Two small motors drive a toy robot's wheels through spur gears lying in a shared lower case. This part closes that case.

Datum: the axles' line, x from the robot's middle, y backward, z up. The joint plane is z = 0.
- Axles 3 mm, from |x| 9.5 outward. Gear pins 2 mm at y −12 and −24.5.
- Gears: radius up to 10.3, within |x| 15.3.
- Motors at y −34.5: 20.1 across, 15.1 over the flats, which face fore and aft, |x| 9.5 to 34.5, with a 6.1 boss at each end and terminals beside the outer one, out to |x| 37.5.
- Lower case: 2.2 pins at (±23.4, −15.2); 2.6 screws pass at (±22, −20.5) and (±22, 8.4).
- A circuit board lies at z 12.5, screwed at (±21.2, −10).
- Each axle lifts with 6.5 N near |x| 39, where a tongue of the deck comes down to z 3.1.
- Greased; 100,000 a year.

All shafts lie in the joint plane, so the lid can be the upper half of every seat and still draw straight up. That makes it a simple ABS injection moulding, and assembly is laying parts in and closing.

The gear room is 11 mm high, 0.7 mm clear of the largest gear. Its 1.5 mm roof ends at z 12.5, level with two bosses that carry the board. A rib in the middle parts the two trains.

Each axle runs in 3.2 mm half bores at |x| 15.5 to 20 and from 36 outward. Between them the bore opens to 4 mm, so only the ends must be true. The outer tube is 6.2 mm across, so its top meets the deck's tongue at z 3.1 and the 6.5 N goes into the deck instead of bending the lid. The gear pins get 2.04 mm seats. Holes of 2.3 mm find the lower case's pins.

CAD program (CadQuery, mm):

```python
"""Gearbox lid."""

import math
import cadquery as cq

WALL = 1.5
SLIGHT = 0.6
PLAY = 0.2
BOSS_D = 5.3
PILOT_D = 2.1
CLEAR_D = 2.9
WHEEL_R = 34
AXLE_D = 3
AXLE_TUBE_D = 6.2
BOARD_Z = 46.5
BOARD_SCREWS = [(21.2, -10), (-21.2, -10)]
MODULE = 0.5
PIN_D = 2
MOTOR_TEETH = 8
FIRST_TEETH = 32
SECOND_TEETH = 40
PINION_TEETH = 10
AXLE_TEETH = 38
FIRST_SPAN, SECOND_SPAN = MODULE * (MOTOR_TEETH + FIRST_TEETH) / 2, MODULE * (PINION_TEETH + SECOND_TEETH) / 2
AXLE_SPAN = MODULE * (PINION_TEETH + AXLE_TEETH) / 2
SECOND_Y, FIRST_Y, MOTOR_Y = -AXLE_SPAN, -AXLE_SPAN - SECOND_SPAN, -AXLE_SPAN - SECOND_SPAN - FIRST_SPAN
GEAR_TO = 15.3
MOTOR_X = 9.5
GEARBOX_SCREWS, GEARBOX_DOWELS = [(s * 22, y) for s in (1, -1) for y in (-20.5, 8.4)], [(s * 23.4, -15.2) for s in (1, -1)]
MOTOR_D = 20.1
MOTOR_FLATS = 15.1
MOTOR_L = 25
MOTOR_BOSS = 6.1
GEARBOX_FLANGE = 1.3
RIB_H = 12


def slab(x0, x1, y0, y1, height, draft=SLIGHT):
    """A block standing on the seam, slimmer toward its top."""
    base = cq.Workplane("XY", origin=((x0 + x1) / 2, (y0 + y1) / 2, 0))
    return base.rect(x1 - x0, y1 - y0).extrude(height, taper=draft)


def rib(x0, x1, y0, y1, draft=SLIGHT):
    """A rib hanging from the roof, slimmer toward the seam, where it has the given size."""
    grow = 2 * RIB_H * math.tan(math.radians(draft))
    root = cq.Workplane("XY", origin=((x0 + x1) / 2, (y0 + y1) / 2, RIB_H))
    return root.rect(x1 - x0 + grow, y1 - y0 + grow).extrude(-RIB_H, taper=draft)


def half_rod(y, d, length):
    """The upper half of a rod along x."""
    r = d / 2
    return (
        cq.Workplane("YZ", origin=(-length / 2, y, 0))
        .moveTo(-r, 0)
        .threePointArc((0, r), (r, 0))
        .close()
        .extrude(length)
    )


def turned(points, profile):
    """A revolve of corners (radius, height), at each of the points."""
    solid = cq.Workplane("XZ").polyline(profile).close().revolve(360, (0, 0, 0), (0, 1, 0)).val()
    return cq.Workplane("XY").pushPoints(points).eachpoint(lambda loc: solid.moved(loc))


reach, flats = MODULE * SECOND_TEETH / 2 + 1, MOTOR_FLATS / 2 + 0.15
train_x, train_y = GEAR_TO + PLAY, MOTOR_Y - 3.2
motor_h = MOTOR_D / 2 + 0.1
board = BOARD_Z - WHEEL_R
slope = math.tan(math.radians(SLIGHT))

# flange
flange_y0, flange_y1 = MOTOR_Y + flats, reach + WALL
half = slab(-26, 26, flange_y0, flange_y1, GEARBOX_FLANGE, 0)
half = half.union(slab(-38, 38, -4.6, 4.6, GEARBOX_FLANGE, 0))

# housings of the gear train and the motors
half = half.union(slab(-train_x - WALL, train_x + WALL, train_y - WALL, reach + WALL, reach + WALL))
walls = slab(7.9, 31, MOTOR_Y - flats - WALL, MOTOR_Y + flats + WALL, motor_h + WALL).union(
    slab(7.9, 36.2, MOTOR_Y + 3.3, MOTOR_Y + flats + WALL, motor_h + WALL)
)
half = half.union(walls).union(walls.mirror("YZ"))

# axle tube and the bosses of the second pin
half = half.union(half_rod(0, AXLE_TUBE_D, 82.6)).union(half_rod(SECOND_Y, 5, 39))

# board screw bosses
half = half.union(
    turned(BOARD_SCREWS, [(0, 1), (BOSS_D / 2 + (board - 1) * slope, 1), (BOSS_D / 2, board), (0, board)])
)
half = half.cut(
    turned(
        BOARD_SCREWS,
        [
            (0, board + 1),
            (PILOT_D / 2 + 0.3, board + 1),
            (PILOT_D / 2 + 0.3, board),
            (PILOT_D / 2, board - 0.3),
            (PILOT_D / 2 - (board - 1.6) * slope, 1.6),
            (0, 1.6),
        ],
    )
)

# dowel holes
half = half.cut(turned(GEARBOX_DOWELS, [(0, -1), (1.45, -1), (1.45, 0), (1.15, 0.3), (1.15, 3), (0, 3)]))

# room for the gears, between the ribs
room = slab(-train_x, train_x, train_y, reach, reach)
room = room.cut(rib(-0.7, 0.7, MOTOR_Y + 3.6, reach + 1))
for side_rib in (
    rib(8.15, MOTOR_X - 0.1, MOTOR_Y - 9, -17.5, 0.5),
    rib(9, 11.4, FIRST_Y - 2.3, FIRST_Y + 2.3),
):
    room = room.cut(side_rib).cut(side_rib.mirror("YZ"))
half = half.cut(room)

# motor cradles
cradle = slab(
    MOTOR_X - 0.1 + 0.01,
    MOTOR_X + MOTOR_L + PLAY - 0.01,
    MOTOR_Y - flats + 0.01,
    MOTOR_Y + flats - 0.01,
    motor_h,
    0.5,
)
half = half.cut(cradle).cut(cradle.mirror("YZ"))

seats = [(MOTOR_Y, MOTOR_BOSS + 0.1, 7, 10), (FIRST_Y, PIN_D + 0.04, 0, 10.1), (SECOND_Y, PIN_D + 0.04, 0, 18.1), (0, AXLE_D + 0.2, 15, 42), (0, AXLE_D + 1, 20, 36)]
for y, d, start, end in seats:
    seat = cq.Workplane("YZ", origin=(start, y, 0)).circle(d / 2).extrude(end - start)
    half = half.cut(seat).cut(seat.mirror("YZ"))

# gearbox screws
half = half.cut(cq.Workplane("XY", origin=(0, 0, -3)).pushPoints(GEARBOX_SCREWS).circle(CLEAR_D / 2).extrude(6))

result = half
```
